Crews change a memory card on deck by opening this closure with a coin or flat key, many times a season, and it must then keep out the sea at 100 m (1 MPa). It closes an aluminium port whose rim, the datum, is 27 mm across: inside is a smooth 22 mm bore 5.5 deep with a lead-in opening to 23, then an M20 × 1 thread down to 13 mm, while a circuit board 15.8 mm wide with the card stands along the axis and ends 1 mm below the rim. The port stands clear of the hull for anything up to 38 mm across, and 1,500 are needed a year.

The board reaches almost to the rim, so the plug must be hollow: a 16.5 mm bore, 11 mm deep, passes over it. An O-ring of 19.5 × 1.5 sits in a groove 3 mm below the rim, with 1.15 mm of room, or 23% squeeze. It seals on the smooth bore ahead of the thread, so the thread stays dry, and it comes out with the cap.

All this is round, so the cap is turned. Stainless 316 resists salt and repeated use of the key; its thread is greased against the aluminium.

A 29 mm head seats on the rim and takes the sea's push of 380 N. It is 2.5 mm thick, with a slot 14 × 3 mm and 1.5 deep. Under the slot 1 mm remains: a plate moment of 0.206 × 1 × 8.25² = 14 N gives at most 84 MPa, against a yield of about 205.

CAD program (CadQuery, mm):

```python
"""Card cap."""

import cadquery as cq

CARD_D = 27
CARD_THREAD, CARD_BORE, CARD_PLUG, KEY_SLOT = 20, 16.5, 11, (14, 3, 1.5)
CARD_MOUTH, CARD_GROOVE = (22, 5.5), (19.7, 2.1, 3)  # the cap's seal: bore and its depth; root, width and depth of the groove's middle


def spun(profile):
    """A solid of revolution about Z from (radius, height) corners."""
    return cq.Workplane("XZ").polyline(profile).close().revolve(360, (0, 0, 0), (0, 1, 0))


def bored(profile):
    outside, inside = profile
    return spun([*outside, *inside[::-1]])


def card_cap_profile():
    """A hollow plug over the card; its O-ring stays in its groove, and keeps the sea off the thread."""
    r, thread, bore, land, (root, width, at) = CARD_D / 2 + 1, CARD_THREAD / 2, CARD_BORE / 2, CARD_MOUTH[0] / 2 - 0.06, CARD_GROOVE
    step = 0.5 - CARD_MOUTH[1]
    stud = [(thread - 0.7, -CARD_PLUG), (thread, 0.7 - CARD_PLUG), (thread, step - 1.5), (thread - 0.7, step - 1.5), (thread - 0.7, step)]
    groove = [(radius, end * width / 2 - at) for radius, end in ((land, -1), (root / 2, -1), (root / 2, 1), (land, 1))]
    return [*stud, (land, step), *groove, (land, 0), (r, 0), (r, 2), (r - 0.5, 2.5)], [(bore + 0.5, -CARD_PLUG), (bore, 1 - CARD_PLUG), (bore, 0), (0, 0), (0, 2.5)]


slot = cq.Workplane("XY").workplane(offset=2.5).slot2D(*KEY_SLOT[:2]).extrude(-KEY_SLOT[2])  # for the key
cap = bored(card_cap_profile()).cut(slot)

result = cap
```
